Behind the front lip of a small dial gauge, a clear window presses on an O-ring that keeps dust out, and this part carries the steady force of that squeeze from the window back to the dial. The lip's rear face is 3.6 mm in front of the dial's face, and that space also holds the window's rim, 24.2 mm across and 1.0 mm thick, and the O-ring, 21 mm inside with a 1.5 mm cord, which must be squeezed by 20% although the dial's height varies a little from gauge to gauge. We need 3,000 a year for indoor use at -10 to 60 °C; the part slides into a 24.4 mm case bore, must be hidden from straight ahead by the lip's 21.2 mm opening, and should not glare when seen at a slant.

The height does the work here. A 20% squeeze leaves the cord 1.2 mm high, so the ring is 3.6 - 1.0 - 1.2 = 1.4 mm. An error of 0.1 mm would shift the squeeze by 0.1 / 1.5, or 7 points. The ring is therefore turned and faced at both ends to suit the measured height of the dial; a moulded or punched ring would still need facing.

It is cut from aluminium tube, which wastes little metal on a wall of 0.8 mm. The outside is 24.2 mm, the same as the window's rim, and slides into the case with 0.1 mm to spare all round. The 22.6 mm bore stands 0.7 mm outside the edge of the opening, so the ring cannot be seen from straight ahead. At a slant its inner wall does show, and black anodising keeps that from glaring.

The model, in FreeCAD:

```python
"""Spacer."""

import FreeCAD as App
import Part
from FreeCAD import Vector

WINDOW_D = 24.2
SPACER_ID, SPACER_H = 22.6, 1.4  # faced to suit the dial's measured height, so that the squeeze holds


def rod(d, z0, z1):
    return Part.makeCylinder(d / 2, z1 - z0, Vector(0, 0, z0))


outside = WINDOW_D
inside = SPACER_ID
height = SPACER_H

result = rod(outside, 0, height).cut(rod(inside, 0, height))
Part.show(result)
```
